This base carries a pouch cell sealer's vacuum chamber, under 36 kg (estimate), and keeps fingers off 220 V terminals. We build 200 a year. Datum: middle of its front wall at the bench; x right, y back, z up, in mm.

- **Floor plate:** 400 x 370, resting at z 90. Its fittings hang within x ±150, y 50 to 300, among them a press yoke 270 long that comes down to z 24. A switch with a 13 nut hangs at (-166, 21.5).
- **Feet:** 20 high, at x ±160, y 25 and 325, threaded into 50 square corner gussets. A flat cover closes the underside.
- **Start buttons:** 22.3 holes at x ±185, y 36, z 57.
- **Rear wall, y 350:** M14 gas unions at x 56 and 88, z 73; sockets of 20, 16 and 20 at x -157, -120 and -83, z 55; liquid trap's fitting, 17 hexagon, at x 147, z 68, and the trap's two M4 screws, 17.5 to each side of it; pressed-in M4 earth stud at x -50, z 45.

Electrolyte may drip on it.

A folded shell does this job without tooling: DC01 sheet, 1.9 mm, laser cut, bent and powder coated. It is an inverted tray, 370 x 350 x 70.

- **Top:** a 300 x 270 opening passes the hanging fittings. It leaves a border of 35 mm at the sides and 40 mm at front and rear for the floor plate to rest on. The switch lies outside the opening, so it gets its own 17 mm hole; its nut is 15 mm across corners.
- **Bottom:** the side walls turn in by 40 mm to carry cover and feet. The 290 mm between them clears the yoke by 10 mm at each end.
- **Screws:** six M5 go up into the floor plate. Below each, a 12 mm hole in the flange lets the 8.5 mm head and the key through.
- **Corners:** the walls stay 0.5 mm apart. The gussets, welded to end wall and flange, tie them together.
- **Trap:** a 22 mm hole passes its fitting's hexagon, 19.6 mm across corners.

The part in CadQuery (millimetres):

```python
"""Base housing. An inverted tray, from the middle of its front wall at the bench. The side walls turn in to carry cover and feet."""

import cadquery as cq

THICK = 1.9
CORNER_GAP = 0.5  # between the walls of a folded box
CLEAR = {3: 3.4, 4: 4.5, 5: 5.5, 6: 6.6, 8: 9, 10: 11}  # ISO 273
CLINCH = {3: (4.2, 6.3, 1.5), 4: (5.4, 7.9, 2), 5: (6.4, 8.7, 2)}  # hole, body, height
BULKHEAD = {6: (14, 17, 12, 22), 10: (20, 24, 15, 28)}  # by tube: thread, hexagon, length outside, length inside
SOCKETS = {"Signal": (20, 14), "Sensor": (16, 4), "Heater": (20, 4)}  # thread, pins
SOCKET_PLAY = 0.2
BUTTON_HOLE = 22.3
BASE_FOOT = (38, 32, 20, 6, 5.6)
BASE_W, BASE_D, BASE_H, BASE_FOOT_H = 370, 350, 70, BASE_FOOT[2]
BASE_TOP = BASE_FOOT_H + BASE_H
BASE_FLANGE = 40
BASE_WINDOW = (300, 270)  # in the top sheet
FOOT_INSET = 25
BASE_FEET = [(s * (BASE_W / 2 - FOOT_INSET), y) for s in (-1, 1) for y in (FOOT_INSET, BASE_D - FOOT_INSET)]
BASE_SCREWS = [(x, y) for x in (-166, 166) for y in (70, 175, 280)]
BOTTOM_SCREWS = [(x, y) for x in (-160, 160) for y in (92, 258)]
START_Y = 36
START_Z = 57
HEAD_UNIONS = [(56, 73), (88, 73)]  # x, z on the rear wall: press, lift
BASE_SOCKETS = {"Signal": (-83, 55), "Sensor": (-120, 55), "Heater": (-157, 55)}
BASE_EARTH = (-50, 45)
LID_SWITCH_AT = (-166, 21.5)
LID_SWITCH_WAY = 17
TRAP_X = 147
TRAP_Z = 47
TRAP_PORT_Z = 21
TRAP_SCREW_X = 17.5
TRAP_WALL_HOLE = 22
SIDES = (-1, 1)


def block(width, depth, height, z):
    """A box that stands on z, in the middle of the housing."""
    return cq.Workplane(origin=(0, BASE_D / 2, z)).box(width, depth, height, centered=(True, True, False))


def drilled(z, d, places):
    """Pins through a level sheet whose underside is at z."""
    return cq.Workplane(origin=(0, 0, z)).pushPoints(places).circle(d / 2).extrude(THICK)


bend = 2 * THICK

# top sheet with side walls and flanges
length = BASE_D - 2 * (THICK + CORNER_GAP)
across = (
    block(BASE_W, length, BASE_H, BASE_FOOT_H).edges("|Y").fillet(bend)
    .cut(block(BASE_W - 2 * THICK, length, BASE_H - 2 * THICK, BASE_FOOT_H + THICK).edges("|Y").fillet(THICK))
    .cut(block(BASE_W - 2 * BASE_FLANGE, length, 2 * bend, BASE_FOOT_H - bend))
    .cut(cq.Workplane(origin=(0, 0, BASE_TOP)).pushPoints([(0, 0), (0, BASE_D)]).box(BASE_W, 2 * bend, 2 * bend))
)

# top sheet with front and rear walls
along = (
    block(BASE_W - 2 * bend, BASE_D, BASE_H, BASE_FOOT_H).edges("|X and >Z").fillet(bend)
    .cut(block(BASE_W - 2 * bend, BASE_D - 2 * THICK, BASE_H - THICK, BASE_FOOT_H).edges("|X and >Z").fillet(THICK))
)
walls = (
    cq.Workplane(origin=(0, 0, BASE_FOOT_H))
    .pushPoints([(0, THICK / 2), (0, BASE_D - THICK / 2)])
    .box(BASE_W, THICK, BASE_H - bend, centered=(True, True, False))
)
reliefs = (
    cq.Workplane(origin=(0, 0, BASE_TOP))
    .pushPoints([(s * BASE_W / 2, y) for s in SIDES for y in (0, BASE_D)])
    .box(5 * THICK, 5 * THICK, 5 * THICK)
)
housing = across.union(along).union(walls).cut(reliefs)  # corner reliefs

# top sheet
top = BASE_TOP - THICK
housing = (
    housing.cut(block(*BASE_WINDOW, THICK, top).edges("|Z").fillet(10))
    .cut(drilled(top, CLEAR[5], BASE_SCREWS))
    .cut(drilled(top, LID_SWITCH_WAY, [LID_SWITCH_AT]))
)

# flanges
housing = (
    housing.cut(drilled(BASE_FOOT_H, CLEAR[6], BASE_FEET))
    .cut(drilled(BASE_FOOT_H, CLINCH[4][0], BOTTOM_SCREWS))
    .cut(drilled(BASE_FOOT_H, 12, BASE_SCREWS))  # way for screw and key
)

# side walls
housing = housing.cut(
    cq.Workplane("YZ").moveTo(START_Y, START_Z).circle(BUTTON_HOLE / 2).extrude(BASE_W / 2, both=True)
)

# rear wall
trap_z = TRAP_Z + TRAP_PORT_Z
rear = [
    (BULKHEAD[6][0] + 0.3, HEAD_UNIONS),
    *[(thread + SOCKET_PLAY, [BASE_SOCKETS[kind]]) for kind, (thread, _) in SOCKETS.items()],
    (4, [BASE_EARTH]),
    (TRAP_WALL_HOLE, [(TRAP_X, trap_z)]),
    (CLEAR[4], [(TRAP_X + s * TRAP_SCREW_X, trap_z) for s in SIDES]),
]
for d, places in rear:
    housing = housing.cut(
        cq.Workplane("XZ", origin=(0, BASE_D, 0)).pushPoints(places).circle(d / 2).extrude(THICK)
    )

result = housing
```
